Between a robot's forearm reducer and its wrist there is a gap of 180 mm. Design the hollow piece that bridges it, turns with the reducer and carries the wrist. Datum: the reducer's face, on the axis.

- Reducer, at 0: pilot of 70 mm, 5 mm long; twelve M8 on 136 mm, the first at 15°.
- Wrist, at 180: eight M8 on 102 mm, in pairs 26° apart about the diagonals, screwed in from the neck's side; an 8 mm dowel at radius 51, 0°.
- The wrist has a sleeve that enters the neck: 68 mm in diameter from 136 to 172, then 75 mm up to 180. It must be guided before the splines inside it meet.
- Shafts and a 36 mm coupling turn inside, in grease that must have a way out here.

Worst load: 2,940 Nm bending and 950 Nm twist. Splashed water outside. 400 a year.

A flanged tube with bending in every direction suits ductile iron, sand-cast on one core. Both ends and the bore are then turned.

The reducer's flange is 160 mm across and 40 mm thick; the wrist's is 118 mm across and 20 mm thick. Between them the body tapers from 92 to 85 mm. The thin end is set by the wrist's screws: their 13 mm heads reach in to radius 44.5, and the iron ends at 42.5.

The bore is 64 mm and opens to 68 mm for the wrist's sleeve, which it guides over 36 mm. There the wall is thinnest, 8.5 mm. Its section modulus is 35,600 mm³, so 2,940 Nm gives 83 MPa. A sharp corner where this thin end meets the wrist's flange would multiply that stress, so the corner has a radius of 1.5 mm. By the handbook's curve for stepped shafts the factor is then about 2.6, which makes 216 MPa; common ductile iron yields at 250. The radius ends 44 mm from the axis, clear of the screws' heads. The plates under six of the heads, the conduit arm's foot among them, reach in to 43 and would ride on it: their designer is asked to open them to 44.5.

A recess of 70 mm, 6 mm deep, takes the reducer's pilot. The dowel fixes the wrist's angle. Grease leaves by a threaded port in the side, shut with a taper plug. The port's cut starts at radius 44, because the iron reaches 43.7 there: a cut from 43.5 would leave a skin of up to 0.2 mm across its mouth. The outside is painted.

The part in build123d (millimetres):

```python
"""Neck. The reducer's face, the brief's datum, lies at z = 250 here; z runs toward the wrist."""

import math
from dataclasses import dataclass, field
from build123d import *

PITCH = {3: 0.5, 4: 0.7, 5: 0.8, 6: 1, 8: 1.25, 10: 1.5, 12: 1.75, 16: 2, 20: 2.5}
TAP_DRILL = {3: 2.5, 4: 3.3, 5: 4.2, 6: 5, 8: 6.8, 10: 8.5, 12: 10.2, 16: 14, 20: 17.5}
CLEAR = {3: 3.4, 4: 4.5, 5: 5.5, 6: 6.6, 8: 9, 10: 11, 12: 13.5, 16: 17.5, 20: 24}
PLUG = 8
PLUG_PITCH = 1
PLUG_L = 8


def polar(r, angle, centre=(0, 0)):
    return centre[0] + r * math.cos(math.radians(angle)), centre[1] + r * math.sin(math.radians(angle))


def ring(r, count, first=0, centre=(0, 0)):
    return [polar(r, first + 360 * k / count, centre) for k in range(count)]


AXES = {"X": Axis.X, "Y": Axis.Y, "Z": Axis.Z}


def plane(axis, level):
    """The sketch plane across an axis: (y, z), (x, z) or (x, y)."""
    return {"X": Plane.YZ.offset(level), "Y": Plane.XZ.offset(-level), "Z": Plane.XY.offset(level)}[axis]


def broken(profile, size):
    """A turned section (r, z) with its square outer corners chamfered."""
    turn = sum(a[0] * b[1] - a[1] * b[0] for a, b in zip(profile, profile[1:] + profile[:1]))
    points = []
    for before, p, after in zip(profile[-1:] + profile, profile, profile[1:] + profile[:1]):
        a, b = Vector(before) - Vector(p), Vector(after) - Vector(p)
        c = min(size, math.floor(4 * min(a.length, b.length)) / 10)
        if c and p[0] and abs(a.dot(b)) < 1e-6 and b.cross(a).Z * turn > 0:
            points += [tuple(Vector(p) + way.normalized() * c)[:2] for way in (a, b)]
        else:
            points.append(p)
    return points


def turned(profile, lead=0.5):
    """The section (r, z) revolved about z, with lead-in chamfers."""
    with BuildPart() as body:
        with BuildSketch(Plane.XZ):
            with BuildLine():
                Polyline(*broken(profile, lead), close=True)
            make_face()
        revolve(axis=Axis.Z)
    return body.part


def spot(way, level, at=(0, 0)):
    """A place on the face that looks toward way ("+Z", "-Y", ...), with z out of it."""
    sketch = plane(way[1], level)
    return Plane(sketch.from_local_coords(at), x_dir=sketch.x_dir, z_dir=AXES[way[1]].direction * int(way[0] + "1")).location


@dataclass
class Holes:
    """Holes from a face: "drill", "flat" (bottomed), "ream" or "tap". sunk: diameter and height of a spot face or counterbore over it;
    fine: the pitch of a fine thread; passage: how deep the tap drill goes on."""
    way: str
    level: float
    points: list
    d: float
    depth: float
    kind: str = "drill"
    sunk: tuple = None
    frame: Location = field(default_factory=Location)
    fine: float = 0
    passage: float = 0

    def pitch(self):
        return self.fine or PITCH[self.d]

    def places(self, lift=0):
        return [self.frame * spot(self.way, self.level, p) * Pos(0, 0, lift) for p in self.points]

    def drilled(self):
        """The drill's diameter, and the depth that its full diameter reaches."""
        if self.kind == "tap":
            return self.d - self.fine if self.fine else TAP_DRILL[self.d], max(self.depth + 2 * self.pitch(), self.passage)
        return (self.d - 0.2, self.depth + 1) if self.kind == "ream" else (self.d, self.depth)

    def cutters(self):
        drill, deep = self.drilled()
        section = [(0, -deep - (0 if self.kind == "flat" else 0.3 * drill)), (drill / 2, -deep)]
        if drill < self.d:
            section += [(drill / 2, -self.depth), (self.d / 2, -self.depth)]
        section += [(self.d / 2, 0)] + ([(self.sunk[0] / 2, 0), (self.sunk[0] / 2, self.sunk[1]), (0, self.sunk[1])] if self.sunk else [(0, 0)])
        hole = turned(section, 0)
        return [place * hole for place in self.places()]

    def threads(self):
        return [{"male": False, "d": self.d, "pitch": self.pitch(), "from": tuple(a.position), "to": tuple(b.position)} for a, b in zip(self.places(), self.places(-self.depth))]


def tapped(way, level, points, d, depth, **more):
    return Holes(way, level, points, d, depth, "tap", **more)


def plugged(way, level, points, passage, **more):
    """Grease ports: drilled through the wall, and tapped at the mouth for a taper plug."""
    return tapped(way, level, points, PLUG, PLUG_L + 2 * PLUG_PITCH, fine=PLUG_PITCH, passage=passage, **more)


def cutters(features):
    return [cutter for feature in features.values() for cutter in feature.cutters()]


J4_CARRIER_BOLTS = ring(68, 12, 15)
NECK_BOLTS = [polar(51, 90 * k + 45 + side) for k in range(4) for side in (-13, 13)]
NECK_Z = 250
NECK_BACK = 290
NECK_END = 430
NECK_FLANGE = 20
NECK_FILLET = 1.5  # in the corner under the wrist's flange; it ends at radius 44, and the screws' heads reach in to 44.5
NOSE_R, NOSE_Z = 34, 386  # the drive sleeve's nose guides the wrist over its last 36; the splines meet over the last 22
NECK_SECTION = [(35, NECK_Z), (80, NECK_Z), (80, NECK_BACK), (56, NECK_BACK), (56, 294), (48, 298), (46, 306), (42.5, 404), (42.5, NECK_END - NECK_FLANGE), (59, NECK_END - NECK_FLANGE), (59, NECK_END),
                (38, NECK_END), (38, 422), (NOSE_R, 422), (NOSE_R, NOSE_Z - 2), (32, NOSE_Z - 2), (32, NECK_Z + 6), (35, NECK_Z + 6)]
NECK_DOWEL = [(51, 0)]
NECK_CUTS = {
    "carrier": Holes("-Z", NECK_Z, J4_CARRIER_BOLTS, CLEAR[8], 41),
    "wrist": Holes("+Z", NECK_END, NECK_BOLTS, CLEAR[8], 21),
    "dowel": Holes("+Z", NECK_END, NECK_DOWEL, 8, 12, "ream"),
    "outlet": plugged("+Y", 44, [(0, 374)], 15),  # the grease's way out; the tapered iron reaches 43.7 here
}

with BuildPart() as neck:
    add(turned(NECK_SECTION, 1))
    fillet([e for e in neck.edges().filter_by(GeomType.CIRCLE) if abs(e.radius - 42.5) < 0.01 and e.bounding_box().min.Z > NECK_END - NECK_FLANGE - 1], NECK_FILLET)
    add(cutters(NECK_CUTS), mode=Mode.SUBTRACT)

result = neck.part
```
